A therapy glove carries hard blocks on the outside of its cloth, and each is held by a single plastic peg that comes through to the skin side. Design the piece that the peg's end is hot formed against. The peg has a shoulder that stops this piece 1.6 mm below the block, in 2 mm cloth. Beyond the shoulder it is 2.4 mm thick, and its formed head will be 5 mm across and 0.8 mm thick. A knock on the block can pull the peg with 52 N. Where a second cloth layer lies below, it has a 9 mm round window for this piece. A finger rests on it during exercise, so nothing may press or scratch. The quantity is 540,000 a year.

A finger lies on this washer, so the peg's head has to vanish into it. The plate is 1.8 mm thick with a recess 5.2 mm across and 0.8 mm deep, and the formed head ends flush. The skin-side edge is rounded to 0.8 mm.

That leaves 1 mm of material under the head. A 52 N pull shears it on a 5 mm circle, 15.7 mm², at 3.3 MPa. Acetal is stiffer than the usual soft plastics and keeps so thin a web flat. The hole is 2.6 mm, 0.1 mm clear round the peg.

The plate is 8 mm across, so it spreads the load on the cloth and still drops into the 9 mm window. There it lies 0.6 mm below the surface of a 2 mm second layer. Under a single layer alone it would stand 1.4 mm proud and press on the finger, which the brief forbids. So the cloth's designer is asked for a 2 mm cloth pad round each such plate, on the skin side, 16 mm across and with the same window. The plate then lies 0.6 mm deep there too. A flat, 0.5 mm deep, keeps the gate's stub within the circle. Cut through the finished rounding, it would leave sharp edges on both faces, one of them toward the finger. So the flat comes first, with its corners rounded to 2 mm, and the rounding runs along it too: 0.8 mm on the skin side, which leaves 0.1 mm of level rim beside the recess, and 0.3 mm on the cloth side. Between the two, the gate has 0.7 mm of height. With no undercut, a plain two-plate mould makes it, which suits the quantity.

The model, in CadQuery:

```python
"""Foot plate. Its face on the cloth is at z = 0, and +z runs toward the skin."""

import cadquery as cq

LEAD_IN = 0.3
PLAY = 0.1
RIVET_TIP_D = 2.4
RIVET_HEAD_D = 5
RIVET_HEAD_T = 0.8
PLATE_D, PLATE_T, PLATE_RIM, GATE_FLAT = 8, 1.8, 1, 0.5
FLAT_CORNER_R = 2  # where the gate's flat meets the circle

# The gate's flat is cut before the faces are rounded, so that its edges are rounded too
gate = (
    cq.Workplane("XY")
    .box(PLATE_D, PLATE_D, PLATE_T, centered=(True, False, False))
    .translate((0, PLATE_D / 2 - GATE_FLAT, 0))
)

plate = (
    cq.Workplane("XY")
    .circle(PLATE_D / 2)
    .extrude(PLATE_T)
    .cut(gate)
    .edges("|Z")
    .edges(">Y")
    .fillet(FLAT_CORNER_R)
    .faces(">Z")
    .edges()
    .fillet(PLATE_T - PLATE_RIM)
    .faces("<Z")
    .edges()
    .fillet(LEAD_IN)
    .faces(">Z")
    .workplane(origin=(0, 0, PLATE_T))
    .cboreHole(RIVET_TIP_D + 2 * PLAY, RIVET_HEAD_D + 2 * PLAY, RIVET_HEAD_T)
)

result = plate
```
